The battery of our quadcopter rides on a tray under the centre box, and the payload hangs from the same tray.

From the tray's centre, x across and y along the aircraft, mirrored into all quarters: M3 threads in four supporting ledges at (84, 29) and (84, 51). Landing struts with their sleeves pass at (96.9, 40) and need 11 mm of radius.

The pack is 184 x 76 x 72 mm, weighs 2 kg, lies along y and is held by a 25 mm strap across x. The payload is another 2 kg, with mounts that vary from buyer to buyer. Together they weigh 40 N, and three times that in a hard landing. The tray also keeps the struts from spreading. 2,000 a year; keep it light.

A flat sheet ties the struts in its own plane and is quick to route, so the tray is 2 mm phenolic laminate, 180 x 118 mm. The pack may overhang its long edges.

Notches of 12.5 mm radius clear the strut sleeves. A recess in each short edge, 28 mm wide at its bottom, keeps the strap from sliding along the pack. Rows of 3 mm holes give payload mounts a choice of places. All but the outer four lie under the pack, though, where a screw end or a nut could pierce a cell in a hard landing. The payload's screws therefore go in from above, with their nuts below. They are M2.5, since M3 has no play in these holes, and have button heads no higher than 1.7 mm. The five holes of the middle row stay empty, since the strap runs under them and screw ends would chafe it. A loose 3 mm foam rubber mat, 76 x 104 mm and about 4 g, comes with the tray and lies between the heads and the pack. The pack has to come off to change the payload, and the kit's instructions must show buyers which way the screws go. The long edges narrow to a 104 mm waist.

Bending is the weak side. With all 40 N at the centre of the 168 mm span, the moment is 1.7 N m, or about 25 MPa at the waist, with up to 8 mm of sag at 7 GPa. A hard landing triples the stress to 75 MPa. The strapped pack spreads the load, but this needs a test.

CAD program (CadQuery, mm):

```python
"""Battery tray."""

import math
import cadquery as cq

SHEET = 2  # every plate
CORNER_R = 2  # routed corners
M3_HOLE = 3.4
INNER_SCREW = (59, 40)
SMALL_HOLE = 3  # for the payload's M2.5 screws; they go in from above, since the pack lies over most of them
ROW_HOLES = (0, 11, 16)  # x, across the middle; the same to both sides
SPLAY, TRACK = 20, 315
STRUT_Y = INNER_SCREW[1]  # each strut stands in line with a screw of the centre box
CAP_D = 28
SKID_Z = CAP_D / 2
TRAY_Z = 180.5  # underside
TRAY_W, TRAY_D = 180, 118
TRAY_WAIST_D, TRAY_WAIST_W, TRAY_WAIST_RAMP = 104, 92, 6
TRAY_RECESS_X, TRAY_RECESS_Y, TRAY_RECESS_RAMP = 76, 14, 7
TRAY_SCREW_X, TRAY_SCREW_DY = 84, 11
TRAY_NOTCH_R = 12.5  # clears the sleeves
TRAY_HOLES = ((17.5, 45), (23, 45), (31, 45), (36.5, 45), (3.5, 38), (15, 38), (27, 38), (36.5, 38), (23, 30), (36.5, 30), (73, 53))


def tan(degrees):
    return math.tan(math.radians(degrees))


def quarters(points):
    """The points and their mirror images in both axes."""
    return sorted({(sx * x, sy * y) for x, y in points for sx in (1, -1) for sy in (1, -1)})


def both_sides(half):
    """A closed outline from its half at +y."""
    return [*half, *[(x, -y) for x, y in reversed(half) if y]]


def strut_x(z):
    """How far out the strut's axis lies at a height."""
    return TRACK / 2 - (z - SKID_Z) * tan(SPLAY)


LEDGE_HOLES = [(TRAY_SCREW_X, side * TRAY_SCREW_DY) for side in (1, -1)]
TRAY_SCREWS = quarters([(x, STRUT_Y + dy) for x, dy in LEDGE_HOLES])

w, d = TRAY_W / 2, TRAY_D / 2
quarter = [(TRAY_RECESS_X, TRAY_RECESS_Y), (w, TRAY_RECESS_Y + TRAY_RECESS_RAMP), (w, d), (TRAY_WAIST_W / 2 + TRAY_WAIST_RAMP, d), (TRAY_WAIST_W / 2, TRAY_WAIST_D / 2)]
notches = (
    cq.Workplane("XY")
    .pushPoints([(strut_x(TRAY_Z), side * STRUT_Y) for side in (1, -1)])
    .circle(TRAY_NOTCH_R)
    .extrude(SHEET)
)
tray = (
    cq.Workplane("XY")
    .polyline(both_sides(quarter + [(-x, y) for x, y in reversed(quarter)]))
    .close()
    .extrude(SHEET)
    .cut(notches)
    .cut(notches.mirror("YZ"))
    .edges("|Z")
    .fillet(CORNER_R)
)
tray = (
    tray.faces(">Z")
    .workplane(origin=(0, 0, SHEET))
    .pushPoints(TRAY_SCREWS)
    .hole(M3_HOLE)
    .pushPoints(quarters([*TRAY_HOLES, *[(x, 0) for x in ROW_HOLES]]))
    .hole(SMALL_HOLE)
)

result = tray
```
